A six-axis welding arm of about 138 kg needs a true, level seat on top of its pedestal. Design the piece that closes the pedestal and carries the arm's foot.

Take the arm's vertical axis as datum. The foot is 350 mm square and hollow in the middle. Its connector box, 170 mm wide, runs on at the back to y = +228; it is open below, flush with the foot's underside, and the opening is 142 mm wide and ends at y = 217. Four M16 bolts come down through it at (±150, ±150), and two 10 mm dowels locate it at (±150, 0). Below is a welded column, 250 mm square outside with 8 mm walls, cut to suit your height. A cable harness hangs from the hollow foot into the column and needs a passage about 80 × 150 mm, centred at (0, 30).

In a hard stop the foot sees up to 3.5 kN m of tipping or 4 kN m of twist. The setting is indoors, with spatter and weld fume. We need 60 a year.

The seat must be flat after welding, so I start with 25 mm S235 plate, laser-cut to 380 × 420, and face it to 24 once it is on the column. Only the area outside a 220 mm circle is faced. The middle lies under the hollow foot, which is about 240 mm wide inside, and can stay as rolled, and it holds four 6.6 mm holes for clamping the plate while it is machined.

Thickness follows from the threads: 24 mm is 1.5 times M16. Tipping puts 3,500 / 0.3 = 11.7 kN on a pair of bolts, 5.8 kN each, which is light for that thread. The bolts stand outside the column, so the threads can run right through. Tightened to 50 kN each, the bolts hold 4 × 50 × 0.15 × 0.21 = 6.3 kN m of twist by friction, so the dowels only have to locate the foot. Threads and reamed holes are cut after welding, so heat cannot move them. The harness window has 25 mm corners.

The plate's back edge lies at y = 230, so that it closes the connector box from below. A plate 380 mm square would end at y = 190 and leave a slot of 27 × 142 mm open there, where fume, spatter and fingers could reach the backs of the motor sockets. The back is faced to 24 too.

Sharp edges would cut hands and leads. The outside ones are broken by 0.3 mm, at the top after facing. The window's are rounded by 1 mm, top and bottom, before welding, while both sides are in reach. The unfaced circle takes in the whole window, so facing leaves this rounding alone.

The part in build123d (millimetres):

```python
"""Pedestal plate."""

import math
from collections import namedtuple
from functools import cache
from build123d import *

EDGE_BREAK = 0.3  # ground off the outside edges, which a hand meets
PEDESTAL_TOP = 24
FOOT_BOLTS = 300
FOOT_DOWEL = (10, 24)
PITCH = {3: 0.5, 4: 0.7, 5: 0.8, 6: 1, 8: 1.25, 10: 1.5, 12: 1.75, 14: 1, 16: 2, 20: 1.5, 50: 1.5}  # ISO metric; M14, M20 and M50 are fine
CLEAR = {3: 3.4, 4: 4.5, 5: 5.5, 6: 6.6, 8: 9, 10: 11, 12: 13.5, 16: 17.5}  # ISO 273
RIVET_NUT = {5: (7, 9, 11, 5.5), 6: (9, 11, 13, 6.5)}  # rivet nuts, not used in this plate: hole, countersunk head, length as set, and of its thread
UP = {"+X": (1, 0, 0), "-X": (-1, 0, 0), "+Y": (0, 1, 0), "-Y": (0, -1, 0), "+Z": (0, 0, 1), "-Z": (0, 0, -1)}
ORIGIN = (0, 0, 0)


def tan(angle):
    return math.tan(math.radians(angle))


def facing(at, up):
    """The plane through a point that looks toward "+X", "-Z" and so on."""
    return Plane(at, (0, 1, 0) if up[1] == "X" else (1, 0, 0), UP[up])


def grid(at, up, xs, ys):
    return [tuple(facing(at, up).from_local_coords((x, y))) for x in xs for y in ys]


def both(size):
    return (-size / 2, size / 2)


def rectangle(w, h, r=0):
    return [(-w / 2, -h / 2, r), (w / 2, -h / 2, r), (w / 2, h / 2, r), (-w / 2, h / 2, r)]


def outline(corners, plane=Plane.XY):
    """A sketch through corners (x, y) or (x, y, radius); a single number is a circle's diameter."""
    with BuildSketch(plane) as sketch:
        if isinstance(corners, (int, float)):
            Circle(corners / 2)
        else:
            Polygon(*[c[:2] for c in corners], align=None)
            for x, y, r in [c for c in corners if len(c) > 2 and c[2]]:
                fillet(sketch.vertices().sort_by_distance((x, y, 0))[0], r)
    return sketch.sketch


def block(x, y, z, r=0, edge=0):
    """A block between (from, to) on each axis, with upright corners of radius r and a rounded top edge."""
    with BuildPart() as part:
        corners = [(x[0], y[0], r), (x[1], y[0], r), (x[1], y[1], r), (x[0], y[1], r)]
        extrude(outline(corners, Plane.XY.offset(z[0])), z[1] - z[0], dir=(0, 0, 1))
        if edge:
            fillet(part.edges().group_by(Axis.Z)[-1], edge)
    return part.part


def rod(at, up, d, length):
    return Solid.make_cylinder(d / 2, length, facing(at, up))


def spun(profile, axis="Z"):
    """A body of revolution through (diameter, place along the axis), with a radius as a third size."""
    plane = Plane.XZ if axis == "Z" else Plane(ORIGIN, (0, 1, 0), (0, 0, -1))
    with BuildPart() as part:
        revolve(outline([(p[0] / 2, *p[1:]) for p in profile], plane), Axis.Z if axis == "Z" else Axis.X)
    return part.part


Cut = namedtuple("Cut", "kind at up size depth cored", defaults=[0])
LEAD_IN = 0.5


def cutter(cut):
    """What a feature takes away, with its mouth on z = 0."""
    d, deep = cut.size, cut.depth
    if cut.kind == "face" and cut.cored:
        return spun([(cut.cored, 0), (d, 0), (d, deep + 2), (cut.cored, deep + 2)])
    if cut.kind == "face":
        return block(both(d[0]), both(d[1]), (0, deep + 2))
    if cut.kind == "slot":
        return block(both(d[0]), both(d[1]), (-deep, 0), min(d) / 2 - 0.01)
    if isinstance(d, tuple):
        return block(both(d[0]), both(d[1]), (-deep, 0), d[2])
    if cut.kind == "spot":
        return spun([(0, 1), (d, 1), (d, -deep), (0, -deep - d / 2 / tan(70))])
    if cut.kind == "pin hole":
        core = round(d - 0.2, 1)
        return spun([(0, 0), (d, 0), (d, -deep), (core, -deep), (core, -deep - 1), (0, -deep - 1 - core / 2 / tan(70))])
    if cut.kind == "seat":
        return spun([(0, 0), (d + 2 * LEAD_IN, 0), (d, -LEAD_IN), (d, -deep), (0, -deep)])
    if cut.kind == "tap":
        core, drilled = d - PITCH[d], deep + 3 * PITCH[d]
        return spun([(0, 0), (d, 0), (d, -deep), (core, -deep), (core, -drilled), (0, -drilled - core / 2 / tan(70))])
    if cut.kind == "countersink":
        return spun([(0, 0), (2.24 * d + 0.3, 0), (CLEAR[d], -(2.24 * d + 0.3 - CLEAR[d]) / 2), (CLEAR[d], -deep), (0, -deep)])
    if cut.kind == "rivet nut":
        hole, head = RIVET_NUT[d][:2]
        return spun([(0, 0), (head, 0), (hole, (hole - head) / 2), (hole, -deep), (0, -deep)])
    return rod(ORIGIN, "-Z", d, deep)


def machine(cuts):
    """Cuts the features into the part that is being built."""
    for cut in cuts:
        tool = cutter(cut)
        add([facing(at, cut.up).location * tool for at in cut.at], mode=Mode.SUBTRACT)


Sheet = namedtuple("Sheet", "t corners holes flanges cuts broken", defaults=[(), {}, (), ()])


def setback(size, flange):
    return round(2 * size.t * tan(flange.angle / 2), 3)


def web(size):
    """The corners of the face that stays flat: each folded edge lies back by its bend."""
    if not size.flanges:
        return size.corners
    points, corners = [Vector(*c[:2]) for c in size.corners], []
    back = [setback(size, size.flanges[k]) if k in size.flanges else 0 for k in range(len(points))]
    for k, p in enumerate(points):
        a, b = (p - points[k - 1]).normalized(), (points[(k + 1) % len(points)] - p).normalized()
        q = p + (b * back[k - 1] - a * back[k]) / a.cross(b).Z
        corners.append((q.X, q.Y, *size.corners[k][2:]))
    return corners


def leg(size, k):
    """Flange k: where its bend begins, the edge's direction, and its straight part's corners and holes from there."""
    flange, corners = size.flanges[k], web(size)
    a, b = Vector(*corners[k][:2]), Vector(*corners[(k + 1) % len(corners)][:2])
    way, u0, u1 = (b - a).normalized(), flange.short[0], (b - a).length - flange.short[1]
    high, wing, lead = flange.height - setback(size, flange), flange.wing, (a - Vector(*size.corners[k][:2])).dot((b - a).normalized())
    points = [(u0, 0), (u0, 1), (u0 - wing, 1), (u0 - wing, high), (u1 + wing, high), (u1 + wing, 1), (u1, 1), (u1, 0)] if wing else [(u0, 0), (u0, high), (u1, high), (u1, 0)]
    return a, way, points, [(u - lead, v - setback(size, flange), *d) for u, v, *d in flange.holes]


def pierced(corners, holes, plane=Plane.XY):
    with BuildSketch(plane) as sketch:
        add(outline(corners))
        for x, y, *d in holes:
            with Locations((x, y)):
                if len(d) == 1:
                    Circle(d[0] / 2, mode=Mode.SUBTRACT)
                elif 2 * d[2] == d[1]:
                    SlotOverall(d[0], d[1], mode=Mode.SUBTRACT)
                else:
                    RectangleRounded(*d, mode=Mode.SUBTRACT)
    return sketch.sketch


def broken_edges(size):
    """The ends of each broken edge, and the normals of the cut and of the sheet's face that meet in it."""
    corners, edges = [Vector(*c[:2]) for c in web(size)], []
    for k, z in size.broken:
        a, b = corners[k], corners[(k + 1) % len(corners)]
        way, lift, face = (b - a).normalized(), Vector(0, 0, z), Vector(0, 0, 1 if z else -1)
        cut = way.cross(Vector(0, 0, 1))
        if k in size.flanges:
            points, pivot = leg(size, k)[2], Vector(0, 0, 2 * size.t)
            high = max(v for u, v in points)
            fold = lambda vector: vector.rotate(Axis(ORIGIN, -way), size.flanges[k].angle)
            edges.append((*(a + pivot + fold(way * u + cut * v + lift - pivot) for u, v in points if v == high), fold(cut), fold(face)))
        else:
            edges.append((a + lift, b + lift, cut, face))
    return edges


def sheet(size):
    t = size.t
    with BuildPart() as part:
        extrude(pierced(web(size), size.holes), t, dir=(0, 0, 1))
        for k, flange in size.flanges.items():
            a, way, points, holes = leg(size, k)
            edge = Plane(a, way, (0, 0, -1))
            line = Axis(a + Vector(0, 0, 2 * t), -way)
            u0, u1 = points[0][0], points[-1][0]
            revolve(outline([(u0, 0), (u1, 0), (u1, t), (u0, t)], Plane(a, way, edge.y_dir)), line, flange.angle)
            out = Vector(0, 0, 1).rotate(Axis(ORIGIN, -way), flange.angle)
            extrude(pierced(points[::-1], holes, edge).rotate(line, flange.angle), t, dir=out)
        if size.broken:
            chamfer([part.edges().sort_by_distance((a + b) / 2)[0] for a, b, *normals in broken_edges(size)], EDGE_BREAK)
        machine(size.cuts)
    return part.part


PEDESTAL_CLAMPS = grid((0, 0, PEDESTAL_TOP + 1), "+Z", both(100), both(100))
HARNESS_WINDOW = (0, 30, 80, 150, 25)  # the arm's harness hangs through it into the column
WINDOW_ROUND = 1  # on the window's edges, which the harness may touch
# The back edge, at y = 230, closes the arm's connector box, which is open below as far as y = 217. The window lies wholly in the unfaced middle.
PEDESTAL_PLATE = Sheet(PEDESTAL_TOP + 1, [(x, y + 20, r) for x, y, r in rectangle(380, 420, 25)], [HARNESS_WINDOW], cuts=[
    Cut("drill", PEDESTAL_CLAMPS, "+Z", CLEAR[6], PEDESTAL_TOP + 1), Cut("face", [(0, 0, PEDESTAL_TOP)], "+Z", 580, 1, 220),
    Cut("thread", grid((0, 0, PEDESTAL_TOP), "+Z", both(FOOT_BOLTS), both(FOOT_BOLTS)), "+Z", 16, PEDESTAL_TOP),
    Cut("ream", [(x, 0, PEDESTAL_TOP) for x in both(FOOT_BOLTS)], "+Z", FOOT_DOWEL[0], PEDESTAL_TOP)])


@cache
def make_pedestal_plate():
    """The edges come last, as facing would take a break at the top away; each cut runs on round the rounded corners."""
    with BuildPart() as part:
        add(sheet(PEDESTAL_PLATE))
        chamfer([part.edges().sort_by_distance((0, 230, z))[0] for z in (0, PEDESTAL_TOP)], EDGE_BREAK)
        fillet([part.edges().sort_by_distance((40, 30, z))[0] for z in (0, PEDESTAL_TOP + 1)], WINDOW_ROUND)
    return part.part


result = make_pedestal_plate()
```
